We need the piece that joins a drone arm's tube to its folding hinge. Take the origin on the tube's axis, abreast of the hinge pin; x runs outward, y to the side the arm folds to.

The 5 mm pin stands along z at y 10.5. It runs in two plain bushes, 6 outside and 4.5 long under 0.5 mm flanges, between ears at least 19.3 apart. The carbon tube, 22 outside and 20 inside, starts at x 24, with a notch 3.1 wide and 4.5 deep on its +y side. From x 7 to 22 the body's hinge root fills the −y half of a cone that falls from 30.4 to 28.4 across; this piece supplies the other half. A locking sleeve closes over both and screws on M28 × 2 between x 26 and 52.

The arm's wires pass through the middle. Thrust peaks at 40 N at x 288. The arm folds 118° by hand, outdoors. 80,000 a year.

Thrust brings 40 N × 0.288 m = 11.5 N m to the pin, so this is metal. At 80,000 a year it is die-cast in A380, with slides for the half cone and the tube's socket.

The knuckle is 12 mm across and 18 long. With two bush flanges it leaves at least 0.3 mm between the ears. A web 6 mm wide and 18 high ties it to the body. Less its draft and the wires' bore, 11,500 / 280 mm³ is about 41 MPa before the corners raise it, so fatigue needs a test.

The tube is bonded 28 mm deep. The socket has 0.1 mm of glue at its floor and opens by 0.6° a side, which lets the slide out. A 3 mm key enters the tube's notch and sets its rotation. Behind it a tapered bore, 19 mm at the tube, passes the wires.

The M28 thread is cut on the lathe, and the bush holes are reamed through in one pass so that they line up.

CAD program (CadQuery, mm):

```python
"""Tube fitting."""

import math
import cadquery as cq

DRAFT = 1  # of the gate's flat on the knuckle
CAST_DRAFT, CORE_DRAFT = 1.5, 2  # die castings, outside and inside
TUBE_D = 22
BOND = 0.2
PIN_Y = 10.5
KNUCKLE_R = 6
KNUCKLE_HALF = 9
BUSH_D = 6
SCARF_FROM, SCARF_TO, SCARF_D, SCARF_END_D = 7, 22, 30.4, 28.4  # root and fitting each form half of this cone
TUBE_START, FITTING_END = 24, 52
SLEEVE_THREAD = 28
TUBE_KEY = (3, 4)
SOCKET_DRAFT = 0.6  # of bonded sockets
GATE_FLAT = KNUCKLE_R - 0.3


def tan(degrees):
    return math.tan(math.radians(degrees))


# Scarf cone and threaded sleeve, turned about the tube's axis
fitting = (
    cq.Workplane("XY")
    .polyline([
        (SCARF_FROM, 0),
        (SCARF_FROM, SCARF_D / 2),
        (SCARF_TO, SCARF_END_D / 2),
        (TUBE_START, SCARF_END_D / 2 - 0.1),
        (TUBE_START + 0.5, SLEEVE_THREAD / 2),
        (FITTING_END - 1, SLEEVE_THREAD / 2),
        (FITTING_END, SLEEVE_THREAD / 2 - 1),
        (FITTING_END, 0),
    ])
    .close()
    .revolve(360, (0, 0, 0), (1, 0, 0))
)

# The scarf keeps only its upper half, and its end face is drafted both ways
lower_half = (
    cq.Workplane("XY")
    .polyline([(0, 0), (0, -20), (SCARF_TO + 1, -20), (SCARF_TO + 0.3, 0)])
    .close()
    .extrude(20, both=True)
)
scarf_end = (
    cq.Workplane("XZ")
    .polyline([(SCARF_FROM, 0), (SCARF_FROM + 0.6, 20), (0, 20), (0, -20), (SCARF_FROM + 0.6, -20)])
    .close()
    .extrude(20, both=True)
)

# Tube socket and the narrower core behind it
socket_r = (TUBE_D + BOND) / 2
socket = (
    cq.Workplane("XY")
    .polyline([
        (0, 0),
        (0, 19 / 2 - TUBE_START * tan(CORE_DRAFT)),
        (TUBE_START, 19 / 2),
        (TUBE_START, socket_r),
        (FITTING_END, socket_r + (FITTING_END - TUBE_START) * tan(SOCKET_DRAFT)),
        (FITTING_END, 0),
    ])
    .close()
    .revolve(360, (0, 0, 0), (1, 0, 0))
)
fitting = fitting.cut(lower_half).cut(scarf_end).cut(socket)

# Key that locates the tube
key = (
    cq.Workplane("YZ", origin=(TUBE_START, 0, 0))
    .center(TUBE_D / 2 + 0.1, 0)
    .rect(3, TUBE_KEY[0])
    .extrude(TUBE_KEY[1], taper=CAST_DRAFT)
)

# Knuckle, drafted from its middle, and the web that joins it to the scarf
knuckle_end_r = KNUCKLE_R - KNUCKLE_HALF * tan(CAST_DRAFT)
knuckle = (
    cq.Workplane("XZ", origin=(0, PIN_Y, 0))
    .polyline([
        (0, -KNUCKLE_HALF),
        (knuckle_end_r, -KNUCKLE_HALF),
        (KNUCKLE_R, 0),
        (knuckle_end_r, KNUCKLE_HALF),
        (0, KNUCKLE_HALF),
    ])
    .close()
    .revolve(360, (0, 0, 0), (0, 1, 0))
)
web = (
    cq.Workplane("XY")
    .polyline([
        (0, PIN_Y - 4.5),
        (SCARF_FROM + 1.2, PIN_Y - 4.5),
        (SCARF_FROM + 1.2, PIN_Y + 1.5),
        (0, PIN_Y + 1.5),
    ])
    .close()
    .extrude(KNUCKLE_HALF, both=True, taper=CAST_DRAFT)
)
fitting = fitting.union(key).union(knuckle).union(web)

# The gate's flat
gate_lean = (KNUCKLE_HALF + 1) * tan(DRAFT)
gate = (
    cq.Workplane("XZ", origin=(0, PIN_Y, 0))
    .polyline([
        (-GATE_FLAT - 2, -KNUCKLE_HALF - 1),
        (-GATE_FLAT + gate_lean, -KNUCKLE_HALF - 1),
        (-GATE_FLAT, 0),
        (-GATE_FLAT + gate_lean, KNUCKLE_HALF + 1),
        (-GATE_FLAT - 2, KNUCKLE_HALF + 1),
    ])
    .close()
    .extrude(4, both=True)
)

# Reamed hole for the bush
bush_hole = (
    cq.Workplane("XY", origin=(0, PIN_Y, 0))
    .circle(BUSH_D / 2)
    .extrude(KNUCKLE_HALF + 3, both=True)
)

result = fitting.cut(gate).cut(bush_hole)
```
